A servo stands upright through the lid of a small amphibious robot, and this seal keeps splashes and silty water from passing down beside its case, or through the two screw holes above the seal, into the electronics. Measured from the case's centre, the case is 12 × 22.8 mm and the well round it 17.2 × 32 mm; on the two long sides, lips 0.8 mm wide leave a space 4 mm high for the seal, which is pushed in from below past the lower lip. Nothing moves against it, and ten are needed each year.

The gap to fill is 2.6 mm wide along the case's sides and 4.6 mm at its ends, and the seal has to squeeze past a lip and swell again behind it. Closed-cell sponge does both and soaks up no water. A flat ring cut by laser from 4 mm sheet needs no tool, and its thickness fills the space between the lips.

The ring is cut oversize so that it is squeezed by a third all round. Its sides are 3.9 mm wide when free and its ends 6.9 mm. The extra is shared between both edges: the outline is 18.5 × 34.3 mm and the opening 10.7 × 20.5 mm, so the sponge presses on the well and on the case alike. Filling the whole end gap also covers the way in from the screw holes, which lie over it.

CAD program (CadQuery, mm):

```python
"""Servo seal."""

import cadquery as cq

WELL_W = 17.2
WELL_L = 32
SEAL_T = 4
SEAL_SQUEEZE = 0.33
SERVO_W = 12
SERVO_L = 22.8

extra_w, extra_l = [gap / 2 * SEAL_SQUEEZE / (1 - SEAL_SQUEEZE) for gap in (WELL_W - SERVO_W, WELL_L - SERVO_L)]

opening = (
    cq.Workplane("XY")
    .rect(SERVO_W - extra_w, SERVO_L - extra_l)
    .extrude(SEAL_T)
    .edges("|Z")
    .fillet(0.5)
)
seal = (
    cq.Workplane("XY")
    .rect(WELL_W + extra_w, WELL_L + extra_l)
    .extrude(SEAL_T)
    .edges("|Z")
    .fillet(0.5)
    .cut(opening)
)

result = seal
```
